Make the bare metal arm of a folding chair comfortable to lean on. The arm is a 25 mm round tube, straight for 321 mm, with a 62 mm bend radius at either end. Your piece is pushed on from a leg's free end and round one bend, then has to stay put on the straight part. A cloth cover, 38 mm across inside and 310 mm long, is drawn over it afterwards.

People rest their forearms on it for hours and push themselves up with 400 N. It gets damp and warm. There are two arms to a chair, so 100,000 pieces a year.

The section is the same along the whole arm, so this is extruded foam tube, cut to length. No mould is needed, and the piece has no front, back or top to mix up.

The bore is 23 mm, 2 mm under the arm's diameter. The foam stretches to pass the bend and then grips the straight part without glue. Outside it is 38.5 mm. Between the 25 mm arm and the 38 mm cover only 6.5 mm is left for a wall that starts at 7.75 mm, so the foam is squeezed and fills the cover without wrinkles.

At 310 mm it matches the cover and leaves about 5 mm of straight arm at each end.

CAD program (FreeCAD, mm):

```python
"""Arm foam."""

import FreeCAD as App
import Part
from FreeCAD import Vector

PAD_LENGTH = 310
FOAM, FOAM_BORE = 38.5, 23  # free sizes: the cover squeezes it, and it grips the arm

half = Part.makeCylinder(FOAM / 2, PAD_LENGTH / 2).cut(
    Part.makeCylinder(FOAM_BORE / 2, PAD_LENGTH / 2)
)
result = half.fuse(half.mirror(Vector(0, 0, 0), Vector(0, 0, 1)))

Part.show(result)
```
